- Two of these gears mesh and take a motor's turning to a wheel shaft at 1:1; the same part serves both shafts.
- Shafts: parallel, 36 mm apart, 5.99 mm in diameter, with a flat 2.5 mm from the axis.
- Datum: the end face of a 9 mm spacer, on which the gear comes home. The flat is present from 3 to 11 mm beyond it.
- On the wheel shaft, a second spacer begins 11 mm beyond the datum.
- Motor screw heads reach to 3.85 mm short of the datum, 13 to 20 mm from the motor's shaft.
- Fixed feet begin 22 mm below the wheel shaft.
- Torque up to 1.3 N·m, both ways, at 77 rpm.
- Open, dry, indoors, little grease.
- Sixteen a year.

Equal gears on 36 mm centres fit module 1 with 36 teeth. The tip diameter is 38 mm, which passes the feet by 3 mm.

At 1.3 N·m the tooth force is 1.3 / 0.018 = 72 N. On a 6 mm face that bends the teeth at about 32 MPa, so plain C45 needs no hardening. The blank is turned, the teeth are hobbed, and the gear is blackened against rust. Each tooth is thinned by 0.06 mm, which gives the pair 0.12 mm of play.

A recess 28 mm wide and 3 mm deep lets the gear sink over its spacer. The teeth come closer to the motor plate and still pass the screw heads by 0.85 mm.

The hub points the other way and ends 11 mm beyond the spacer. It is 22 mm across, so an M4 × 8 set screw standing on the flat ends 10.5 mm from the axis, just below the surface. The screw sits mid-way along the flat.

The part in CadQuery (millimetres):

```python
"""Spur gear. z = 0 is the toothed face towards the motor plate, and the hub points to +z.
The brief's datum, the spacer's end face, lies at z = 3, on the floor of the recess."""

import math
import cadquery as cq

M4 = 4
EDGE = 0.5  # broken edges and lead-ins
MODULE, TEETH, PRESSURE_ANGLE, BACKLASH = 1, 36, 20, 0.06
GEAR_FACE, GEAR_L, GEAR_HUB_D, GEAR_SCREW_Z = 6, 14, 22, 10
GEAR_RECESS_D, GEAR_RECESS_DEPTH = 28, 3
BORE = 6


def polar(r, angle):
    return r * math.cos(math.radians(angle)), r * math.sin(math.radians(angle))


def gear_outline():
    pitch_r = MODULE * TEETH / 2
    base_r, root_r, tip_r = pitch_r * math.cos(math.radians(PRESSURE_ANGLE)), pitch_r - 1.25 * MODULE, pitch_r + MODULE

    def involute(r):
        a = math.acos(base_r / r)
        return math.degrees(math.tan(a) - a)

    def half(r):
        return math.degrees((math.pi * MODULE / 2 - BACKLASH) / (2 * pitch_r)) + involute(pitch_r) - involute(max(r, base_r))

    radii = [root_r + (tip_r - root_r) * k / 4 for k in range(5)]
    pitch = 360 / TEETH
    outline = cq.Workplane("XY").moveTo(*polar(root_r, -half(root_r)))
    for a in (k * pitch for k in range(TEETH)):
        outline = (
            outline.spline([polar(r, a - half(r)) for r in radii[1:]], includeCurrent=True)
            .threePointArc(polar(tip_r, a), polar(tip_r, a + half(tip_r)))
            .spline([polar(r, a + half(r)) for r in reversed(radii[:-1])], includeCurrent=True)
            .threePointArc(polar(root_r, a + pitch / 2), polar(root_r, a + pitch - half(root_r)))
        )
    return outline.close()


hub = cq.Workplane("XY").circle(GEAR_HUB_D / 2).extrude(GEAR_L).faces(">Z").edges().chamfer(EDGE)
recess = cq.Workplane("XY").circle(GEAR_RECESS_D / 2).extrude(GEAR_RECESS_DEPTH)
screw = cq.Workplane("YZ").center(0, GEAR_SCREW_Z).circle(M4 / 2).extrude(GEAR_HUB_D)  # M4 set screw

gear = (
    gear_outline()
    .extrude(GEAR_FACE)
    .union(hub)
    .cut(recess)
    .faces(">Z")
    .workplane()
    .hole(BORE)
    .edges(cq.selectors.RadiusNthSelector(0))  # both rims of the bore
    .chamfer(EDGE)
    .cut(screw)
)

result = gear
```
